- Rises between two rows of conveyor wheels and lifts glass on ball castors, so that it can be squared by hand. 160 a year.
- Heights are from the wheel tops with the bar down; widths from the table's middle.
- The stroke is 50 mm. Balls must lie at least 20 mm below the wheel tops when down, and stand at least 15 mm above when up.
- Ball units press into 36 mm holes, have 45 mm rims, reach 20 mm down and stand 9.8 mm above their seat. Spacing: at most 300 mm.
- Stop pegs with a 15.85 mm shank and a 25 mm head plug in by hand. One must hold the edge of a sheet 2,500 mm wide.
- Two uprights carry the bar from below, at -471 and +529 mm, and are welded to it.
- Room: 83 mm between wheels, ±1,300 mm between side plates, ±1,293 mm between the cover lips that hang inside them above -38 mm, and down to -96 mm.
- Load: 440 N, spread.

A box tube suits this bar because its top wall seats the balls and its two walls together hold a peg upright. It is 50 mm wide, enough for the 45 mm rims, and leaves 16 mm to the wheels on each side. It is 40 mm high.

With its top 38 mm below the wheel tops, the balls lie 28 mm under them when down and 22 mm over them when raised.

Ten balls at 250 mm take 44 N each. The longer end overhangs its upright by 817 mm, and carries three balls. With a 3 mm wall, and with the tube's tilt over the upright counted, the outermost ball sinks by about 0.8 mm, which leaves it 21 mm over the wheels.

Nine peg holes lie midway between the balls, for smaller sheets. A tenth at -1,270 mm stops the edge of a 2,500 mm sheet.

The S235 tube is sawn to 2,576 mm, 12 mm short of each side plate and 5 mm short of each cover lip, then drilled in a jig, welded to its uprights and painted. Its holes are plugged for painting, since paint in them would take up the pegs' 0.15 mm of play.

The model, in build123d:

```python
"""Ball bar, on y. Its origin lies on the table's middle and at half the tube's height, 58 below the wheel tops with the bar down."""

import functools
from collections import namedtuple
from build123d import *

WIDE = 1300
BALL_BAR_H = 40
BALL_BAR_W = 50
BALL_BAR_SHORT = 12
BALL_PITCH = 250
PEG_HOLE = 16
SIDE_PEG_Y = -1270
NZ = (0, 0, -1)
ON_BASE = (Align.CENTER, Align.CENTER, Align.MIN)
SIDES = (-1, 1)
S235 = "mild steel S235"
PALE = "#b9bbbf paint"
PIECES = {}
Holes = namedtuple("Holes", "kind d along depth points pitch blind", defaults=(0, False))


def listed(name, entry):
    def enter(make):
        PIECES[name] = entry
        make = functools.cache(make)
        make.piece = name
        return make
    return enter


def made(name, material, finish, **more):
    return listed(name, {"folder": name.lower().replace(" ", "_"), "material": material, "finish": finish, **more})


def drilled(d, along, depth, points):
    return Holes("drill", d, along, depth, points)


def cut_holes(patterns):
    for holes in patterns:
        with Locations(*[Plane(point, z_dir=holes.along) for point in holes.points]):
            Cylinder(holes.d / 2, holes.depth, align=ON_BASE, mode=Mode.SUBTRACT)
            if holes.blind:  # the core hole goes three pitches deeper
                Cylinder((holes.d - holes.pitch) / 2, holes.depth + 3 * holes.pitch, align=ON_BASE, mode=Mode.SUBTRACT)


def box_tube(w, h, wall):
    return {"type": "box", "w": w, "h": h, "wall": wall, "r": 1.5 * wall}


def section_sketch(plane, section):
    kind, wall = section["type"], section.get("wall")
    with BuildSketch(plane, mode=Mode.PRIVATE) as sketch:
        if kind == "rect":
            Rectangle(section["w"], section["h"])
        elif kind == "box":
            RectangleRounded(section["w"], section["h"], section["r"])
            RectangleRounded(section["w"] - 2 * wall, section["h"] - 2 * wall, section["r"] - wall, mode=Mode.SUBTRACT)
        elif kind == "angle":
            Rectangle(section["w"], wall, align=Align.MIN)
            Rectangle(wall, section["h"], align=Align.MIN)
        elif kind == "polygon":
            Polygon(*section["outline"], align=None)
            for void in section["holes"]:
                Polygon(*void, align=None, mode=Mode.SUBTRACT)
        else:
            Circle(section["d"] / 2)
            if wall:
                Circle(section["d"] / 2 - wall, mode=Mode.SUBTRACT)
    return sketch.sketch


def with_features(part, **features):
    """Keeps the list of features with the solid, for the machine programs."""
    part.features = features
    return part


def sawn(section, axis, start, end, *holes):
    """A length of stock. Its w lies along the next axis (X: Y, Y: Z, Z: X), its h along the one after."""
    plane = {"X": Plane.YZ, "Y": Plane.ZX, "Z": Plane.XY}[axis]
    with BuildPart() as bar:
        extrude(section_sketch(plane.offset(start), section), amount=end - start, dir=plane.z_dir)
        cut_holes(holes)
    return with_features(bar.part, section=section, axis=axis, start=start, end=end, holes=holes)


def ball_places(half):
    return [side * y for side in SIDES for y in range(BALL_PITCH // 2, half, BALL_PITCH)]


def ball_bar(half, *side_pegs):
    """The holes between the balls take the pegs for smaller sheets."""
    pegs = [*[y + BALL_PITCH / 2 for y in sorted(ball_places(half))[:-1]], *side_pegs]
    return sawn(box_tube(BALL_BAR_H, BALL_BAR_W, 3), "Y", BALL_BAR_SHORT - half, half - BALL_BAR_SHORT,
                drilled(36, NZ, 3, [(0, y, BALL_BAR_H / 2) for y in ball_places(half)]), drilled(PEG_HOLE, NZ, BALL_BAR_H, [(0, y, BALL_BAR_H / 2) for y in pegs]))


@made("Ball bar", S235, PALE)
def make_ball_bar():
    return ball_bar(WIDE, SIDE_PEG_Y)


result = make_ball_bar()
```
